- Need: a base that joins a turning spindle to the floor plate of a camera head.
- Datum: the spindle's axis, at the lower face of its flange.
- Spindle: flange 60 mm across and 5 mm thick, with four 4.5 mm holes on a 48 mm circle, screwed from above. Its 35 mm shaft goes down from there.
- Fixed neck below, 76 mm across, top at z = -8. It must not be touched.
- Floor plate: underside at z = 16, 118 mm long and 96 mm wide, its middle at x = -5, with 4.5 mm holes at (±43, ±25) from the axis. Four M4 button heads, 7.6 mm across and 2.2 mm high, stand out below it at (47, ±42) and (-57, ±42).
- Cables cross the space between flange and plate.
- Load: a push of 80 N sideways at z = 80.
- Seen from all sides, in clean rooms; 30 a year.

The base is a shallow cup, turned from 6061 and painted. The spindle's flange lies on its 6 mm floor, which ends 2 mm above the fixed neck. The rim rises 16 mm to the floor plate, and a 90 mm hollow gives room for the flange, its screws and the cables that rise from the spindle.

At 118 mm the rim matches the plate's length and is 14 mm thick. The plate's four M4 threads, 49.7 mm from the axis, fall inside it. The nearest two screw heads under the plate clear the rim by only 0.2 mm, so the rim can't grow, and the plate is centred on its holes before its screws are tightened.

A 35.05 mm bore centres the base on the shaft. The bore, the threads and the seats of flange and plate are masked from the paint, which would fill the bore's 0.05 mm of play. The push tilts it with 80 × 80 = 6.4 N m. Prying about the flange's edge, each of the two far screws takes 63 N, so M4 threads through the 6 mm floor are ample. The lower edge has an 8 mm bevel.

CAD program (CadQuery, mm):

```python
"""Head base. Its underside is z = 0; the brief's datum, the lower face of the spindle's flange, lies at z = 6."""

import cadquery as cq

PITCH = {3: 0.5, 4: 0.7, 5: 0.8, 6: 1.0}
LEAD_IN = 0.5
PAN_SEAL = (35, 45, 7)
HEAD_BASE_D = 118
HEAD_BASE_H = 22
HEAD_BASE_FLOOR = 6
HEAD_BASE_ROOM = 90
HEAD_BASE_BEVEL = 8
SPINDLE_BOLTS = 48
FLOOR_SCREWS = [(x, y) for x in (-43, 43) for y in (-25, 25)]


def drilled(diameter, depth, places, top):
    return cq.Workplane("XY", origin=(0, 0, top)).pushPoints(places).circle(diameter / 2).extrude(-depth)


def tapped(size, depth, places, top):
    """A blind thread, drilled three pitches deeper."""
    return drilled(size, depth, places, top).union(drilled(size - PITCH[size], depth + 3 * PITCH[size], places, top))


HEAD_BASE = [(PAN_SEAL[0] / 2 + 0.025, 0), (HEAD_BASE_D / 2 - HEAD_BASE_BEVEL, 0), (HEAD_BASE_D / 2, HEAD_BASE_BEVEL), (HEAD_BASE_D / 2, HEAD_BASE_H),
             (HEAD_BASE_ROOM / 2, HEAD_BASE_H), (HEAD_BASE_ROOM / 2, HEAD_BASE_FLOOR), (PAN_SEAL[0] / 2 + 0.025, HEAD_BASE_FLOOR)]

base = cq.Workplane("XZ").polyline(HEAD_BASE).close().revolve(360, (0, 0), (0, 1))
base = base.faces(">Z").edges().chamfer(LEAD_IN)
base = base.edges("%CIRCLE").edges(cq.selectors.RadiusNthSelector(0)).chamfer(LEAD_IN)

spindle_holes = cq.Workplane("XY").polarArray(SPINDLE_BOLTS / 2, 45, 360, 4).circle(4 / 2).extrude(HEAD_BASE_FLOOR)
base = base.cut(spindle_holes).cut(tapped(4, 9, FLOOR_SCREWS, HEAD_BASE_H))

result = base
```
